Inside the robot's skirt a fanless computer has to hang on the front of the central column. I need the mount between them.

The column is a square steel tube, 60 × 60 mm with a 2 mm wall, in S235; it gets its rings in a welding jig and is powder coated afterwards. Take the middle of its front face, 520 mm above the floor, as datum. The computer is 128 × 128 × 46 mm, weighs 0.65 kg and has its back toward the column, centred on the datum. It offers four M4 threads, 8 mm deep, on a 100 mm square. A technician must be able to remove it from the bare column with a hex key. 200 a year.

Since the column already goes through a welding jig, the mount is one more flat plate welded to it. It is S235 like the tube, laser-cut, and coated together with the column.

The threads lie 50 mm from the centre line and the tube ends at 30 mm. Screws can therefore go in from behind, beside the tube, with about 16 mm between their heads and its wall. The four holes are 4.5 mm.

The plate is 122 mm square with 6 mm corners. That leaves 11 mm of metal from each hole's centre to the edge and hides the plate 3 mm inside the computer's outline.

Weight hardly matters here: 6.4 N acting some 26 mm out is under 0.2 N m. Three millimetres is a comfortable thickness to weld to a 2 mm wall, and lets an M4 × 8 screw reach 5 mm into the computer without touching the bottom of its thread.

The model, in CadQuery:

```python
"""Computer plate, drawn lying flat: the origin is the datum on the column's front face, and z points forward, to the computer."""

import cadquery as cq

CLEAR = {2.5: 2.9, 3: 3.4, 4: 4.5, 5: 5.5, 6: 6.6, 8: 9}  # ISO 273, medium
PC_PLATE = (122, 122)
PC_PLATE_T = 3
VESA = 100

result = (
    cq.Workplane("XY")
    .box(*PC_PLATE, PC_PLATE_T, centered=(True, True, False))
    .edges("|Z")
    .fillet(6)
    .faces(">Z")
    .workplane(origin=(0, 0, PC_PLATE_T))
    .rarray(VESA, VESA, 2, 2)
    .hole(CLEAR[4])
)
```
